- Holds the operator's touch-screen box on the left front post of a painting machine.
- The post's front face is flat, 95.25 mm wide, and leans back 10.5° from plumb.
- The box is 200 wide and 168 long, with a flat back. That back must slope 32° from level, falling toward the operator.
- Datum: the line where the plane of the box's back meets the post. The box's centre lies 120 mm down the slope from it.
- An operator may press with 150 N on the box's lower edge, 204 mm from the datum.
- The bracket goes on first, then the box. A straight key must reach every screw.
- The post's 3 mm wall holds four M5 rivet nuts, 50 mm apart across it, 85 and 125 mm down the post from the datum.
- The box's back has four M4 clearance holes, 60 mm apart across it, 50 and 85 mm down the slope from the datum. It is screwed on from above, before the box's case closes over it.
- Shop air with some paint mist. 30 needed each year.

One bent strip does this: a 140 mm leaf down the post and a 100 mm leaf under the box, with 47.5° between them. That angle is 90° less the 32° slope and the 10.5° lean.

I make it as wide as the post, 95.25 mm, from 4.76 mm S235. The press gives 150 × 204 = 30,600 N mm at the bend. Over a section modulus of 360 mm³ that is 85 MPa, well below yield.

Four M5 clearance holes lie 85 and 125 mm down the post leaf. The sloping leaf's tip ends about 71 mm down, so a key passes below it. Four M4 threads, 50 and 85 mm along the upper leaf, hold the box, and the plate is thick enough to tap directly. It is laser-cut, bent once with a 5 mm inner radius and powder coated.

The part in build123d (millimetres):

```python
"""Pendant bracket. The origin is the middle of the datum line; Z runs up the leaning post, not plumb, and Y into the post."""

import math
from build123d import *

X, Y, Z = Vector(1, 0, 0), Vector(0, 1, 0), Vector(0, 0, 1)


def spot(x, y, z, up=Z, along=None):
    """A place with its z axis along up and its x axis along along."""
    return Location(Plane((x, y, z), x_dir=along if along is not None else Y if abs(up.X) > 0.9 else X, z_dir=up))


def grid(xs, ys, z=0.0):
    return [Pos(x, y, z) for x in xs for y in ys]


def on(place, places, lift=0.0):
    """A pattern as it lies on a placed piece, each place lifted along its own axis."""
    return [place * p * Pos(0, 0, lift) for p in places]


THIN_PLATE = 4.76
PITCH = {3: 0.5, 4: 0.7, 5: 0.8, 6: 1.0, 8: 1.25, 10: 1.5, 12: 1.75}
CORE = {3: 2.5, 4: 3.3, 5: 4.2, 6: 5.0, 8: 6.8, 10: 8.5, 12: 10.2}
CLEAR = {3: 3.4, 4: 4.5, 5: 5.5, 6: 6.6, 8: 9.0, 10: 11.0, 12: 13.5}
LEAN = 10.5
TUBE = 95.25
PENDANT_SLOPE = 32
PENDANT_BOLTS = [spot(x, 0, z, -Y) for x in (-25, 25) for z in (-85, -125)]
PENDANT_BACK = Rot(PENDANT_SLOPE + LEAN, 0, 0) * Pos(0, -120, 0)
PENDANT_SCREWS = grid((-30, 30), (35, 70))


def disc(d, z0, z1, *places, mode=Mode.ADD):
    with Locations(*on(Pos(), places or [Pos()], z0)):
        Cylinder(d / 2, z1 - z0, align=(Align.CENTER, Align.CENTER, Align.MIN), mode=mode)


def bore(d, z0, z1, *places):
    disc(d, z0, z1, *places, mode=Mode.SUBTRACT)


def clearance(places, m, thickness):
    """Holes for screws in a piece that lies on the places."""
    bore(CLEAR[m], 0, thickness, *places)


def tap(places, m, depth, blind=False):
    bore(m, -depth, 0, *places)
    if blind:
        bore(CORE[m], -depth - 3 * PITCH[m], 0, *places)


def fold(path, thickness, start, end, plane=Plane.YZ, radius=None):
    """Bent sheet from start to end along the plane's normal. The path is one face; the metal lies to its left."""
    radius = radius or math.ceil(thickness)
    face = [Vector(*p) for p in path]
    ways = [(b - a).normalized() for a, b in zip(face, face[1:])]
    normals = [Z.cross(w) for w in ways]
    back = [p + (a + b) * (thickness / (1 + a.dot(b))) for p, a, b in zip(face, normals[:1] + normals, normals + normals[-1:])]
    with BuildSketch(plane.offset(start)) as section:
        with BuildLine():
            Polyline(*face, *back[::-1], close=True)
        make_face()
        for k in range(1, len(face) - 1):
            outer, inner = (face[k], back[k]) if ways[k - 1].cross(ways[k]).Z > 0 else (back[k], face[k])
            fillet(section.vertices().sort_by_distance(inner)[0], radius)
            fillet(section.vertices().sort_by_distance(outer)[0], radius + thickness)
    extrude(section.sketch, end - start, dir=plane.z_dir)


tip = (PENDANT_BACK * Pos(0, 20, 0)).position
with BuildPart() as p:
    fold([(0, -140), (0, 0), (tip.Y, tip.Z)], THIN_PLATE, -TUBE / 2, TUBE / 2)
    clearance(PENDANT_BOLTS, 5, THIN_PLATE)
    tap(on(PENDANT_BACK, PENDANT_SCREWS), 4, THIN_PLATE)

result = p.part
```
